Many times a day, someone in wet gloves opens and closes the filler of a drone's spray tank. This cap closes it.

- Neck: M100 x 4 outside thread, 22 mm long from the rim down and chamfered by 2.5 mm at its start, with a flat sealing rim from 85 to 95 mm.
- A flat foam gasket, 95.5 mm outside and 3 mm thick, must stay in the cap when it is off.
- A breather valve with an M10 stem goes through the middle, held by a thin nut from inside.
- It should come off in about three turns, and seal hand tight.
- It meets crop chemicals, sun and rain.
- 300 are needed a year.

Polypropylene stands up to crop chemicals and moulds well. The plain grade turns brittle in the sun, so the cap needs a UV-stabilised one. A mould that unscrews itself would not pay at 300 a year, so the cap is moulded with a plain bore and the thread is cut on a lathe. The gate sits in the middle, where the 10.5 mm breather hole is drilled afterwards and removes it. A 10 mm hole would leave the M10 stem no play, and drilled polypropylene closes in a little.

The top is 3 mm thick and the skirt 23 mm deep. The thread covers 15 mm of it; less the neck's chamfer, that is a little over three turns. Below it a plain 6 mm mouth finds the neck before the thread bites. Above the thread, whose 95.7 mm core would not hold the gasket, a 2 mm deep seat, 94.1 mm across, grips its edge. A seat of 95.1 mm would pinch the gasket by only 0.4 mm across, and moulding and foam cutting can each be out by about as much, so some gaskets would drop out. This one pinches it by 1.4 mm, of which 0.6 mm is left at worst. The plain bore is moulded to the seat's size, and the lathe opens it to the thread's core below the seat. The neck's 95 mm rim stops against the seat's lower edge once the gasket is squeezed by 1 mm, a third of its thickness.

For wet gloves there are 36 upright ribs, 108 mm across, tapered to leave the mould. They also back up the skirt, which is only about 2 mm thick outside the thread.

CAD program (OpenSCAD, mm):

```openscad
// Tank cap.

$fn = 96;
ROUND_FN = 360;                     // for the large diameters
eps = 0.01;

DRAFT = 1;
NECK_D = 100;
CAP_D = 110;
CAP_H = 26;
CAP_WALL = 3;
CAP_RIBS = 36;
CAP_PITCH = 4;                      // the cap is off in about three turns
CAP_MOUTH = 6;
VENT_D = 10.5;                      // clears the breather's M10 stem

CAP_SKIRT = CAP_H - CAP_WALL;
CAP_CORE = NECK_D - 1.08 * CAP_PITCH;
GASKET_SEAT = 2;

// A straight or drafted hole, from z = 0 up.
module bored(diameter, top_diameter, height) {
    rotate_extrude($fn = ROUND_FN)
        polygon([
            [0, -eps], [diameter / 2, -eps], [diameter / 2, 0],
            [top_diameter / 2, height], [0, height]
        ]);
}

// Upright ribs round a cap, drafted toward +z.
module grip_ribs(radius, count, size, z, height) {
    for (i = [0 : count - 1])
        rotate([0, 0, i * 360 / count])
            translate([radius, 0, z])
                cylinder(r1 = size, r2 = size - height * tan(DRAFT) * 1.2, h = height);
}

// The half section of the cap, with its top edge rounded.
module cap_section(outer, flare, radius) {
    slope = flare / CAP_H;
    hull() {
        polygon([
            [VENT_D / 2, -CAP_SKIRT], [outer + flare, -CAP_SKIRT],
            [VENT_D / 2, CAP_WALL]
        ]);
        translate([outer + radius * slope - radius / cos(atan(slope)), CAP_WALL - radius])
            circle(r = radius, $fn = 96);
    }
}

module tank_cap_blank() {
    // z = 0 is the ceiling
    outer = NECK_D / 2 + 2;
    difference() {
        union() {
            rotate_extrude($fn = ROUND_FN)
                cap_section(outer, 0.5, 3);
            grip_ribs(CAP_D / 2 - 3, CAP_RIBS, 2.2, -CAP_SKIRT, CAP_SKIRT - 1);
        }
        translate([0, 0, -CAP_SKIRT]) {
            bored(CAP_CORE - 1.1, CAP_CORE - 1.6, CAP_SKIRT);       // its top end grips the gasket
            bored(NECK_D + 0.8, NECK_D + 0.6, CAP_MOUTH);
        }
    }
}

difference() {
    tank_cap_blank();
    translate([0, 0, -GASKET_SEAT - CAP_SKIRT])
        cylinder(d = NECK_D, h = CAP_SKIRT, $fn = ROUND_FN);
}
```
